- Keeps a pool cleaner's hose end on its pipe while letting it turn without limit. It turns with the hose end.
- Datum: lower rim of the hose end, heights up the tube.
- Pipe: 39 mm outside, passing through, with a fixed flange above.
- Thrust washer: 39.75 × 44.5 mm, its underside at 9.9 mm, trapped between this part and the flange.
- Hose end: 52.4 mm across at the rim, with an internal right-hand thread of 4 mm pitch and 30° flanks, 48 mm at the root and 45.2 mm at the crests.
- Below the rim, the pipe is free for 108 mm.
- Load: the hose end pulls it upward with 100 N.
- Undone by hand for service, in sun, sand and pool water.
- 30,000 a year.

The washer's place fixes the top of the nut: a sleeve rises 9.9 mm into the hose end and stops under it. A ring 52.4 mm across closes against the rim, so tightening the thread never pinches the washer.

The sleeve is about 2.2 mm thick, between a drafted bore of about 40.2 mm and a 44.6 mm thread root. One and a half turns are enough: 100 N over the 158 mm of thread that engages, 2.6 mm wide at its root, is 0.24 MPa. The crests keep 0.3 mm for sand.

For the hand, the nut runs down the free pipe as a 28 mm long taper with ten broad, flat ribs.

I mould it in ASA for the sun. One mould half forms the ribbed taper, and two jaws form the sleeve with its male thread.

The part in FreeCAD (millimetres):

```python
"""Swivel nut. Z runs up the tube from the nut's foot, so the hose end's rim is at z = 32.
The _AT sizes are distances along the tube, from a point far below the nut."""

import math
import FreeCAD as App
import Part
from FreeCAD import Vector

CORE_DRAFT = 0.55                       # degrees, in bores
FIT = 0.25                              # running play between mouldings
SWIVEL_AT = 361
BAND_AT = 393
SLEEVE_TOP_AT = 402.9
PIPE_D = 39
PITCH = 4
THREAD_H = 1.4
CREST_W = 1
FLANK = 30
RUN_OUT = 15                            # degrees, over which the end of a thread sinks into its wall
SWIVEL_ROOT_R, SWIVEL_TURNS = 22.3, 1.5
SWIVEL_GRIPS = 10
SWIVEL_FOOT_R, SWIVEL_TOP_R, SWIVEL_RING_R, SWIVEL_RING_H = 21.8, 24.7, 26.2, 4
SWIVEL_THREAD_Z = 2.3

Z_AXIS = Vector(0, 0, 1)
UPRIGHT = App.Placement(Vector(0, 0, 0), App.Rotation(Vector(1, 0, 0), 90))     # from XY to XZ
STEPS = 36                              # points along each half turn of a thread


def taper(length, angle=CORE_DRAFT):
    return length * math.tan(math.radians(angle))


def corners(points):
    """A closed wire in XY through (x, y) or (x, y, corner radius)."""
    places = [Vector(p[0], p[1], 0) for p in points]
    bends = []
    for i, (x, y, *radius) in enumerate(points):
        p = places[i]
        if radius and radius[0] > 0:
            back = (places[i - 1] - p).normalize()
            ahead = (places[(i + 1) % len(places)] - p).normalize()
            half = back.getAngle(ahead) / 2
            reach = radius[0] / math.tan(half)
            middle = p + (back + ahead).normalize() * (radius[0] / math.sin(half) - radius[0])
            bends.append([p + back * reach, middle, p + ahead * reach])
        else:
            bends.append([p])
    edges = []
    for bend, following in zip(bends, bends[1:] + bends[:1]):
        if len(bend) == 3:
            edges.append(Part.Arc(*bend).toShape())
        edges.append(Part.LineSegment(bend[-1], following[0]).toShape())
    return Part.Wire(edges)


def turned(profile):
    """A body of revolution about Z through (r, z) or (r, z, corner radius)."""
    outline = corners(profile)
    outline.Placement = UPRIGHT
    return Part.Face(outline).revolve(Vector(0, 0, 0), Z_AXIS, 360)


def thread(wall_r, height, z, angle, turns):
    """A ridge that stands on a round wall, inward if its height is negative, and climbs from z and that angle."""
    def outline(turned_by, high):
        sunk = math.copysign(0.6, height)
        crest, foot = CREST_W / 2, CREST_W / 2 + taper(abs(high + sunk), FLANK)
        place = App.Placement(Vector(0, 0, z + PITCH * turned_by / 360), App.Rotation(Z_AXIS, angle + turned_by))
        return [place.multVec(Vector(r, 0, h)) for r, h in
                ((wall_r - sunk, -foot), (wall_r + high, -crest), (wall_r + high, crest), (wall_r - sunk, foot))]

    def section(turned_by, high):
        points = outline(turned_by, high)
        return Part.makePolygon(points + points[:1])

    faces = []
    shares = [i / STEPS for i in range(STEPS + 1)]
    for k in range(round(2 * turns)):
        helices = []
        for track in zip(*[outline(180 * (k + share), height) for share in shares]):
            curve = Part.BSplineCurve()
            curve.interpolate(Points=list(track), Parameters=shares)
            helices.append(curve.toShape())
        for one, other in zip(helices, helices[1:] + helices[:1]):
            faces.append(Part.makeRuledSurface(one, other))
    for end, way in ((0, -1), (360 * turns, 1)):
        tip = section(end + way * RUN_OUT, -height / 10)
        faces += Part.makeLoft([section(end, height), tip], False, True).Faces
        faces.append(Part.Face(tip))
    skin = Part.makeCompound(faces)
    skin.sewShape()
    return Part.makeSolid(skin.Shells[0])


def male_thread(root_r, z, turns):
    return thread(root_r, THREAD_H, z, 90, turns)


def rib(foot, head, foot_h, head_h, flat):
    """A grip rib from (r, z) to (r, z), standing foot_h and head_h proud; its crest is so wide and flat."""
    sections = []
    for (r, z), high in ((foot, foot_h), (head, head_h)):
        outline = corners([(r - 1, -high - 1.8 - flat / 4), (r + high, -flat / 2, 0.8),
                           (r + high, flat / 2, 0.8), (r - 1, high + 1.8 + flat / 4)])
        sections.append(outline.translated(Vector(0, 0, z)))
    return Part.makeLoft(sections, True, True)


seat, top = BAND_AT - SWIVEL_AT, SLEEVE_TOP_AT - SWIVEL_AT
ring_z, root, bore = seat - SWIVEL_RING_H, SWIVEL_ROOT_R, PIPE_D / 2 + FIT
nut = turned([(bore + 0.4, 0), (SWIVEL_FOOT_R, 0, 0.8), (SWIVEL_TOP_R - 1.6, ring_z / 2.5, 60), (SWIVEL_TOP_R - 0.3, ring_z), (SWIVEL_RING_R, ring_z + 0.2, 0.6),
              (SWIVEL_RING_R, seat, 0.6), (root, seat, 0.4), (root, top - 0.3), (root - 0.3, top), (bore + taper(top), top), (bore, 0.5)])
grip = rib((SWIVEL_FOOT_R + 1, ring_z / 3.5), (SWIVEL_TOP_R - 0.3, ring_z + 1), 0.3, 1.6, flat=3)
grips = [grip.rotated(Vector(0, 0, 0), Z_AXIS, 360 / SWIVEL_GRIPS * i) for i in range(SWIVEL_GRIPS)]
nut = nut.multiFuse(grips).removeSplitter()
nut = nut.fuse(male_thread(root, seat + SWIVEL_THREAD_Z, SWIVEL_TURNS)).removeSplitter()

result = nut
Part.show(result)
```
